Floor panel of an indoor robot cart, on which a drawer rack stands. Datum: rack centre on the panel's underside; x forward, y left.

- Leg bolts at (±155, ±186) pass inside spacers 12 across and 10 long, which carry the legs.
- Round each bolt, three 3 mm countersunk screws (head 6) rise from below on a 12.4 radius, 120° apart, one straight inboard.
- Two rails lie flat underneath, x −342 to 185, out to y ±200.
- Blocks to seat underneath: six 40 × 25 at x −300, −110, 80 and y ±144.5; two 55 × 25 at (163, ±125.5), facing 22° outward from forward; one 16 × 346 across at x −350.
- 2.9 mm sensor screws: above at (0, ±23.5); below at x −370, y ±159.5 and ±196.5.
- Leads need 10 mm openings at (−45, 0) and (−98, 115).
- Robot limit 650 × 520; 15 a year.

The legs' weight goes down the spacers, so this panel only has to tie things together and hold screws. Plywood does that at low weight, and a router cuts the outline, holes and pockets from the underside.

It is 9 mm thick, 1 less than the spacers are long, so the leg bolts clamp metal and never crush wood. At 572 × 412 it reaches 5 mm past the rails in front, 6 at the sides, and 12 behind the rear sensor screws.

Each block gets a housing 2 mm deep, which holds it in line without a jig. The housings are 8 mm longer than the blocks, so square ends clear the 4 mm corner radius, and 0.4 wider for glue. Lengthwise a block can still slip 1.2 mm either way, more than the M5 screws through the long one allow, so each is centred, with 4 mm free at both ends, before the glue sets. The twelve screw holes round the legs are countersunk to 6.2, because the rails must lie flat over the heads. Pilots for the lower sensors stop at 8 mm and don't show on top.

The part in build123d (millimetres):

```python
"""Deck. Its underside lies on z = 0."""

import math
from build123d import *

UP = (Align.CENTER, Align.CENTER, Align.MIN)
SIDES = (-1, 1)
DECK_T = 9
DECK_W = 412
DECK_R = 2
DECK_REAR, DECK_FRONT = -382, 190
PILOT_D = 3.2
CLEAT = (40, 25, 32)
HOUSING_W, HOUSING_DEPTH, HOUSING_R = 25.4, 2, 4
LEAD_HOLE, SCANNER_LEAD_AT = 10, (-45, 0)
BATTEN, BATTEN_X = (16, 346, 44), -350  # it stiffens the rear end; its ends stand out of the deck rails
BATTEN_PLAY = 0.4
SCANNER_AT, SCANNER_EARS, SENSOR_EARS = (0, 0), 47, 37  # the scanner stands on the deck under the lowest drawer
SENSOR_PILOT = 2.2
PERCH = (55, 25, 25)
PERCH_INSET, PERCH_Y, PERCH_SPLAY = 27, 125.5, 22  # blocks for the front drop sensors, turned outward into the tyres' tracks
REAR_SENSOR_X, REAR_SENSOR_Y, REAR_PILOT_DEPTH = -370, 178, 8  # the rear pair looks straight down behind the castors
LEG_X, LEG_Y = 155, 186
LEG_SPACER_HOLE = 12.2
SOCKET_SCREW_R = 12.4
SOCKET_SINK = 6.2
STOP_LEAD_AT = (-98, 115)
THICK = 3.04
FRAME_Y = 160
CLEAT_X = (-300, -110, 80)


def polar(r, angle):
    return r * math.cos(math.radians(angle)), r * math.sin(math.radians(angle))


def grid(x_pitch, y_pitch, x_count, y_count, at=(0, 0)):
    return [(at[0] + (i - (x_count - 1) / 2) * x_pitch, at[1] + (j - (y_count - 1) / 2) * y_pitch) for i in range(x_count) for j in range(y_count)]


SOCKET_SCREWS = [polar(SOCKET_SCREW_R, 90 + 120 * k) for k in range(3)]
LEGS = [(i * LEG_X, j * LEG_Y) for i in SIDES for j in SIDES]
DECK_SOCKET_SCREWS = [(x + u, y - math.copysign(1, y) * v) for x, y in LEGS for u, v in SOCKET_SCREWS]
RAIL_CLEATS = [Pos(x, s * (FRAME_Y - THICK)) * Rot(0, 0, 90 + 90 * s) for s in SIDES for x in CLEAT_X]
PERCH_AT = [Pos(DECK_FRONT - PERCH_INSET, s * PERCH_Y) * Rot(0, 0, s * PERCH_SPLAY - 90) for s in SIDES]
HOUSINGS = [*[(place * Pos(0, CLEAT[1] / 2), CLEAT[0] + 2 * HOUSING_R, HOUSING_W) for place in RAIL_CLEATS], *[(place, PERCH[0] + 2 * HOUSING_R, HOUSING_W) for place in PERCH_AT],
            (Pos(BATTEN_X, 0), BATTEN[0] + BATTEN_PLAY, BATTEN[1] + 2 * HOUSING_R)]  # middle, length, width
SCANNER_SCREW_AT = grid(0, SCANNER_EARS, 1, 2, SCANNER_AT)
REAR_SENSOR_SCREW_AT = [spot for s in SIDES for spot in grid(0, SENSOR_EARS, 1, 2, (REAR_SENSOR_X, s * REAR_SENSOR_Y))]
DECK_HOLES = {SENSOR_PILOT: SCANNER_SCREW_AT, LEAD_HOLE: [SCANNER_LEAD_AT, STOP_LEAD_AT], LEG_SPACER_HOLE: LEGS}

with BuildPart() as deck:
    with BuildSketch():
        with Locations(((DECK_REAR + DECK_FRONT) / 2, 0)):
            RectangleRounded(DECK_FRONT - DECK_REAR, DECK_W, DECK_R)
        for d, spots in DECK_HOLES.items():
            with Locations(*spots):
                Circle(d / 2, mode=Mode.SUBTRACT)
    extrude(amount=DECK_T)
    with Locations(*[Location((x, y, 0), (180, 0, 0)) for x, y in DECK_SOCKET_SCREWS]):
        CounterSinkHole(PILOT_D / 2, SOCKET_SINK / 2, counter_sink_angle=90)
    with BuildSketch():
        for place, length, width in HOUSINGS:
            with Locations(place):
                RectangleRounded(length, width, HOUSING_R)
    extrude(amount=HOUSING_DEPTH, mode=Mode.SUBTRACT)
    with Locations(*REAR_SENSOR_SCREW_AT):
        Cylinder(SENSOR_PILOT / 2, REAR_PILOT_DEPTH, align=UP, mode=Mode.SUBTRACT)

result = deck.part
```
